Ten guide fingers a year are needed, two per soccer robot, to stop a 200 mm ball from rolling out sideways as the robot turns. Each hangs under a 9 mm plywood arch whose underside is 104 mm over the floor. Measured from the finger's rear end, the arch backs it for 205 mm, and screws can come down from above at 16, 72 and 135 mm; the arch is 15 mm wide at the tip. The ball's centre is 100 mm over the floor. If the tip catches another robot during a turn, the drives' 17 N m at a 255 mm lever press it sideways with 67 N. The finger must stay well clear of carpet edges. The right finger also closes the open side of the guard that keeps hands off the kicker's 150 V: from its rear end to 108 mm ahead of it, it must reach at least 27 mm below the arch.

The ball is widest 100 mm up, so the finger needs to start at the arch and reach only a little way down. It is 52 mm deep at the root and tapers to 36 mm at the tip, which leaves 52 to 68 mm over the carpet. Beside the guard it is over 40 mm deep, against the 27 mm needed, and the slit starts 42 mm ahead of the guard.

Routed plywood, 15 mm thick, matches the arch's tip and leaves 5.5 mm of wood on each side of a 4 mm screw. Three 2.8 mm pilot holes, 32 mm deep, are drilled into the top edge in a jig.

A 5 mm slit runs 55 mm in from the tip and leaves two prongs, each 15.5 mm high at the tip. If one prong takes the whole 67 N, the stress at the slit's end is 67 x 55 / (15.5 x 15²/6) = 6 MPa, low for plywood. The lower corners are rounded to 9 mm. The same piece serves left and right.

The part in CadQuery (millimetres):

```python
"""Finger. A tapered guide finger; x runs forward from its root, y up to its top edge."""

import cadquery as cq

pilot_wood = 2.8
arch_tip = 255
finger_t, finger_root, finger_h, finger_tip_h, finger_knee = 15, 50, 52, 36, 150
finger_slit, finger_slit_z, finger_slit_l = 5, 18, 55
finger_screw_y = (66, 122, 185)
finger_pilot_l = 32

length = arch_tip - finger_root

outline = [
    (0, 0),
    (0, -finger_h),
    (finger_knee - finger_root, -finger_h),
    (length, -finger_tip_h),
    (length, 0),
]
slit = (
    cq.Workplane("XY")
    .center(length, -finger_slit_z)
    .slot2D(2 * finger_slit_l, finger_slit)
    .extrude(finger_t)
)
pilots = (
    cq.Workplane("XZ")
    .pushPoints([(y - finger_root, finger_t / 2) for y in finger_screw_y])
    .circle(pilot_wood / 2)
    .extrude(finger_pilot_l)
)
finger = (
    cq.Workplane("XY")
    .polyline(outline)
    .close()
    .extrude(finger_t)
    .edges("|Z and (not >Y)")
    .fillet(9)
    .cut(slit)
    .cut(pilots)
)

result = finger
```
